- Closes the aft end of an oil-filled propeller drive, holds the shaft seal and keeps the thrust bearings in place.
- Datum: the housing's end face, mm aft along the shaft.
- Housing: nose of 70 diameter, bore of 48 with a lead-in, four M5 threads at radius 29.5. The bore will be hard anodised, 0.025 a face.
- Bearings: outer rings of 47 diameter end at -8 and need slight end play. A circlip on the shaft behind them reaches to radius 13.5.
- Shaft: 20 diameter at the bearings, 19 from -1 aft. Seal: 19 x 35 x 7.
- The propeller's washer starts at 39. The hull skin's inside radius is 39 at 8 and 34 at 26.
- Reverse thrust: up to 400 N aft. The oil is 0.3 bar above the sea.
- Sea water outside; 12 a year.

Spigot, seal seat and bearing stop must share one axis, so the cap is turned from 6061-T6 and hard anodised.

The spigot is 47.86 mm before coating. With 0.025 mm on each face of cap and bore, 0.04 mm of play is left. It ends 7.88 mm inside the housing, which gives the bearings 0.12 mm. A groove 2 mm deep from the bore carries a 2.5 mm O-ring. Inside, a 38 mm recess clears the circlip.

The flange is 8 mm thick, so four countersunk M5 screws lie flush. They share 400 N of thrust and 54 N of oil pressure, about 114 N each. Behind it a nose of 45 mm diameter reaches to 26 mm, inside the narrowing skin and 13 mm short of the propeller's washer. Its 35 mm seat is 7.5 mm deep and opens aft, so the seal can be changed with the cap in place once the propeller is off. A 25 mm hole passes the shaft.

The part in FreeCAD (millimetres):

```python
"""Seal cap. z runs aft along the shaft; the housing's end face, the brief's datum, lies at z = 286 (MOTOR_END)."""

import math
import FreeCAD as App
import Part
from FreeCAD import Vector

QUARTERS = (0, 90, 180, 270)
HARD_COAT = 0.025  # what hard anodising adds to a face. Sizes are those before it: a spigot leaves room for its own coat and its bore's
GROOVE_DEPTH = 2
GROOVE_W = 3.4
MOTOR_END = 286
MOTOR_NOSE_D = 70
PROP_BEARING = (20, 47, 14)
THRUST_Z = 250
SEAL_CAP_T, SEAL_CAP_END, SEAL_CAP_NOSE_D, SEAL_CAP_BOLT_R, PROP_SEAL, PROP_SEAL_Z = 8, 312, 45, 29.5, (19, 35, 7), 304.5
SEAL_CAP_SEAT_D = 48  # coated, where the bearings' seat behind it is bare
CLEARANCE = {3: 3.4, 4: 4.5, 5: 5.5, 6: 6.6, 8: 9, 10: 11}


def polar(clock, r):
    return r * math.sin(math.radians(clock)), r * math.cos(math.radians(clock))


def dial(clock, r, z=0):
    """On the face of a round piece."""
    return Vector(*polar(clock, r), z)


def sunk(at, m, thickness):
    return {"at": at, "d": CLEARANCE[m], "depth": thickness + 1, "countersink": round(2.24 * m, 2)}  # ISO 10642


def drill(shape, holes):
    """Cuts the holes, with their drill points, from the shape."""
    cutters = []
    for h in holes:
        r, depth, wide = h["d"] / 2, h["depth"], h["countersink"] / 2
        cutter = turn([(0, 1), (wide + 0.5, 1), (wide + 0.5, 0.5), (r, r - wide), (r, -depth), (0, -depth - 0.6 * r)])
        cutters.append(cutter.translated(h["at"]))
    return shape.cut(cutters)


def section(points):
    """Half section of a round piece from (radius, z) points."""
    return Part.Face(Part.makePolygon([Vector(r, 0, z) for r, z in [*points, points[0]]]))


def turn(points):
    return section(points).revolve(Vector(0, 0, 0), Vector(0, 0, 1), 360)


def groove(shape, d_from, d_to, z, width):
    return shape.cut(turn([(d_from / 2, z), (d_to / 2, z), (d_to / 2, z + width), (d_from / 2, z + width)]))


THRUST_END = THRUST_Z + 2 * PROP_BEARING[2]
SPIGOT_END = THRUST_END + 0.12  # end play of the bearing pair
SEAL_CAP_R, SEAL_CAP_BACK, SEAL_CAP_GROOVE = SEAL_CAP_SEAT_D / 2 - 2 * HARD_COAT - 0.02, MOTOR_END + SEAL_CAP_T, THRUST_END + 2
SEAL_CAP_SPIGOT = [(SEAL_CAP_R - 0.5, SPIGOT_END), (SEAL_CAP_R, SPIGOT_END + 0.5), (SEAL_CAP_R, MOTOR_END), (MOTOR_NOSE_D / 2 + 1, MOTOR_END), (MOTOR_NOSE_D / 2 + 1, SEAL_CAP_BACK)]
SEAL_CAP_NOSE = [(SEAL_CAP_NOSE_D / 2, SEAL_CAP_BACK), (SEAL_CAP_NOSE_D / 2, SEAL_CAP_END - 1), (SEAL_CAP_NOSE_D / 2 - 1, SEAL_CAP_END)]
SEAL_SEAT = [(PROP_SEAL[1] / 2 + 0.3, SEAL_CAP_END), (PROP_SEAL[1] / 2, SEAL_CAP_END - 0.8), (PROP_SEAL[1] / 2, PROP_SEAL_Z), (12.5, PROP_SEAL_Z)]
SEAL_CAP_ROOM = [(12.5, MOTOR_END), (19, MOTOR_END), (19, SPIGOT_END)]
SEAL_CAP_HOLES = [sunk(dial(c, SEAL_CAP_BOLT_R, SEAL_CAP_BACK), 5, SEAL_CAP_T) for c in QUARTERS]

cap = turn([*SEAL_CAP_SPIGOT, *SEAL_CAP_NOSE, *SEAL_SEAT, *SEAL_CAP_ROOM])
cap = groove(cap, SEAL_CAP_SEAT_D - 2 * GROOVE_DEPTH, SEAL_CAP_SEAT_D + 1, SEAL_CAP_GROOVE, GROOVE_W)
cap = drill(cap, SEAL_CAP_HOLES)

result = cap
Part.show(result)
```
